In a toy robot's head, a sliding rack has to turn a gear 40 mm further forward, and slip when a child slaps the rack. One piece should do it.

Datum: the front end of a plastic sleeve; distances run along its axis. The sleeve is 33.2 mm long, and its bore narrows from 16.2 mm at the front to 15.5 at the rear. The rack, module 1 and 20 degrees, lies from 36.2 to 46.2 mm behind the datum, its pitch line 6.3 mm from the axis, and moves 20 mm, which should turn the gear by just over half a turn.

The gear is ahead of the sleeve. Its web is 7.3 mm forward, and its 16 mm hub reaches back to 3.8 mm forward. Two flat acetal leaves lie in it on opposite sides, from 7.2 to 2.2 mm forward, each 1.3 thick and held at two places 24 mm apart, with inner faces 11.1 mm from the axis. They are open to the rear, and your part must keep them in. Slip is wanted near 0.08 N m. 300,000 a year.

Rack, sleeve and leaves lie in one line, so this is a long hollow shaft with teeth at one end and a click wheel at the other. I mould it in nylon, which is tough in small teeth.

Twelve teeth of module 1 make 20/(12π) = 0.53 turn in 20 mm, which is far enough. With so few the roots would be undercut, so the profile is shifted by 0.3 mm, which matches the rack's line at 6.3. They are 11 mm long and overlap the rack by 0.5 mm at each end. At slip they carry 0.08 N m/6 mm = 13 N.

The shaft tapers from 16 to 15.2 mm, just under the sleeve's bore, so it draws from the mould and still runs true. The wheel has twelve flats, 11.9 mm from the axis, and its corners are at 12.3. The flats bow each leaf by about 0.7 mm, and the corners by nearly 1.2; the slip torque is to be tested. By sum it is 0.08 N m: where the wheel is hardest to turn, a corner bears on each leaf with 8.3 N (acetal of 2.8 GPa) at a lever of 2.4 mm, and friction of 0.2 adds 2.4 mm, so two leaves give 2 x 8.3 N x 4.8 mm = 0.080 N m. Corners at 12 mm would bear with only 6.4 N at a lever of 1.8 mm, and slip at 2 x 6.4 N x 4.2 mm = 0.054 N m. A flange, 26.9 mm across, covers the leaves and runs against the sleeve. The wheel is hollow round the gear's hub. A square front edge would butt on the leaves, which stand 0.7 mm inside its flats. So that edge has a round bevel of 45 degrees, which starts 10.6 mm from the axis, 0.5 mm inside the leaves, and leads the wheel in between them however it is turned.

CAD program (FreeCAD, mm):

```python
"""Rack pinion. The rack turns its teeth, and its click wheel turns the gear.

Its axis is z, which runs to the rear; the sleeve's front end is at z = -26.2.
"""

import math
import FreeCAD as App
import Part
from FreeCAD import Vector

THIN = 2
DRAFT, FINE = 1, 0.6  # degrees: in the wheel's hollow, and on all else that tapers
LEAF_T = 1.3
LEAF_SET = 0.74  # how far the flats bow a leaf
CLICKS, CLICK_R = 12, 12.3  # flats of a click wheel, radius over its corners
CLICK_FLAT = CLICK_R * math.cos(math.pi / CLICKS)
PINION = 12
SHIFT = 0.3
DRIVE_TUBE = 16
SLIP_Y = (-33.3, -28.2, -26.4)  # z of the slip clutch: its click wheel's front and back, and the back of its flange
ANTENNA_Y = 20
RACK_W = 10


def tan(degrees):
    return math.tan(math.radians(degrees))


def polar(r, degrees, z):
    return Vector(r * math.cos(math.radians(degrees)), r * math.sin(math.radians(degrees)), z)


def pin(d, start, end, draft=FINE):
    """A round boss or hole along z, d across at start and narrowing toward end by the draft (widening, if that is negative)."""
    length = end - start
    return Part.makeCone(d / 2, d / 2 - length * tan(draft), length, Vector(0, 0, start))


def gear_outline(teeth, module, z, shift=0, less=0, backlash=0.15):
    """Involute teeth of 20 degrees, each flank as one arc; a tooth points along +x. All round, they are smaller by less."""
    pitch = module * teeth / 2
    base, tip, root = pitch * math.cos(math.radians(20)), pitch + module * (1 + shift) - less, pitch - module * (1.25 - shift) - less

    def involute(angle):
        return math.tan(angle) - angle

    thick = (math.pi / 2 + 2 * shift * tan(20) - backlash / 2) / teeth + involute(math.radians(20)) - less / base

    def half(r):
        return math.degrees(thick - involute(math.acos(min(base / r, 1))))

    low = max(base, root)
    flank = [low, low + 0.45 * (tip - low), tip]
    edges = []
    for k in range(teeth):
        at, step = 360 * k / teeth, 360 / teeth
        rising = [polar(r, at - half(r), z) for r in flank]
        falling = [polar(r, at + half(r), z) for r in flank[::-1]]
        gap = [falling[-1]]
        if root < low:
            gap += [polar(root, at + half(low), z), polar(root, at + step - half(low), z)]
        gap.append(polar(low, at + step - half(low), z))
        edges += [Part.Arc(*rising).toShape(), Part.LineSegment(rising[-1], falling[0]).toShape(), Part.Arc(*falling).toShape()]
        edges += [Part.LineSegment(a, b).toShape() for a, b in zip(gap, gap[1:])]
    return Part.Wire(edges)


def teeth(count, module, z0, z1, shift=0, draft=0):
    ends = [gear_outline(count, module, z, shift, (z - z0) * tan(draft)) for z in (z0, z1)]
    return Part.makeLoft(ends, True, True)


def click_wheel(z, inset=0):
    """The outline of a click wheel, its flats moved inward by inset."""
    r = CLICK_R - inset / math.cos(math.pi / CLICKS)
    corners = [polar(r, (k + 0.5) * 360 / CLICKS, z) for k in range(CLICKS)]
    return Part.makePolygon(corners + corners[:1])


LEAF_BED = CLICK_FLAT - LEAF_SET + LEAF_T  # from a click wheel's axis to the ledges of its leaf

(front, back, flange), end = SLIP_Y, ANTENNA_Y - RACK_W - 0.5

wheel = Part.makeLoft([click_wheel(back), click_wheel(front, (back - front) * tan(FINE))], True, True)
wheel = wheel.common(pin(2 * (LEAF_BED - LEAF_T - 0.5), front, back, -45))  # a bevel leads the wheel in between the leaves

pinion = wheel.multiFuse([
    Part.makeCylinder(LEAF_BED + 1, flange - back, Vector(0, 0, back)),
    pin(DRIVE_TUBE, flange, end),
    teeth(PINION, 1, end, end + RACK_W + 1, SHIFT, FINE),
]).removeSplitter()

for hole in (
    pin(2 * CLICK_FLAT - 4, front, back, DRAFT),
    pin(DRIVE_TUBE - 4, back, end - THIN),
    pin(6.4, end - THIN, end + RACK_W + 1),
):
    pinion = pinion.cut(hole)

result = pinion.removeSplitter()
Part.show(result)
```
